Two of these hold a contact bar behind a field robot, each reaching back from the top of a 25 mm square steel cross tube in the welded frame. The bar is 22 mm square, with a 25 mm deep rubber safety edge on its rear face that keeps 10 mm when pressed in, and its top is level with the tube's; its M8 thread, entered from above, lies 31 mm behind the tube's rear face, and welding may leave the piece 1.5 mm out of place. On the way it passes a sheet cover 15.5 to 17 mm behind the tube, through an opening 34 mm wide that runs from 2 mm below the tube's top to 10 mm above it; backing into a tree can put 1.5 kN on one of them at the bar's mid-height, outdoors in all weathers, and 100 are needed a year.

The bar hangs under the piece, so a push at its mid-height acts 15 mm below the middle of an 8 mm plate: 1.5 kN x 15 mm = 22.5 Nm. The full section of 30 x 8 mm sees 70 MPa. Across the hole, where 19 mm of width is left, it is 111 MPa in bending, well inside S235's 235 MPa.

It is a flat laser-cut blank, 67 mm long. 22 mm of it lies over the tube, 19 mm of that on the flat between the tube's 3 mm corners, which leaves room for weld along both sides. The 11 mm hole gives an M8 screw 1.5 mm of play all round, to match the welding scatter, and a washer covers it. At 30 x 8 mm it passes the cover's opening with 2 mm to spare on every side. The corners are rounded to 5 mm, since the end can be touched. That alone would leave the laser-cut edges of the upper and lower faces sharp, so these are broken by 0.3 mm all round the outline before the piece is welded on.

The part in CadQuery (millimetres):

```python
"""Tail lug."""

import cadquery as cq

SIDES = (1, -1)  # left, right
FRAME_REAR = 473
TAIL_Y = 490
BUMPER = 22
TAIL_BUMPER_Y = TAIL_Y + 3
TAIL_LUG_X = 100
TAIL_LUG_W = 30
TAIL_LUG_T = 8
TAIL_LUG_HOLE = 11
EDGE_BREAK = 0.3  # on cut edges that a hand can reach
TUBE = 25
TUBE_R = 3

TAIL_SCREWS = [(s * TAIL_LUG_X, TAIL_BUMPER_Y + BUMPER / 2) for s in SIDES]

y0, y1 = FRAME_REAR - TUBE + TUBE_R - TAIL_SCREWS[0][1], BUMPER / 2 + 3

lug = (  # the origin is its hole, which is wide enough for the scatter of welding
    cq.Workplane("XY")
    .center(0, (y0 + y1) / 2)
    .rect(TAIL_LUG_W, y1 - y0)
    .extrude(TAIL_LUG_T)
    .edges("|Z")
    .fillet(5)
    .faces("|Z")
    .edges()
    .chamfer(EDGE_BREAK)
    .faces(">Z")
    .workplane(origin=(0, 0, 0))
    .hole(TAIL_LUG_HOLE)
)

result = lug
```
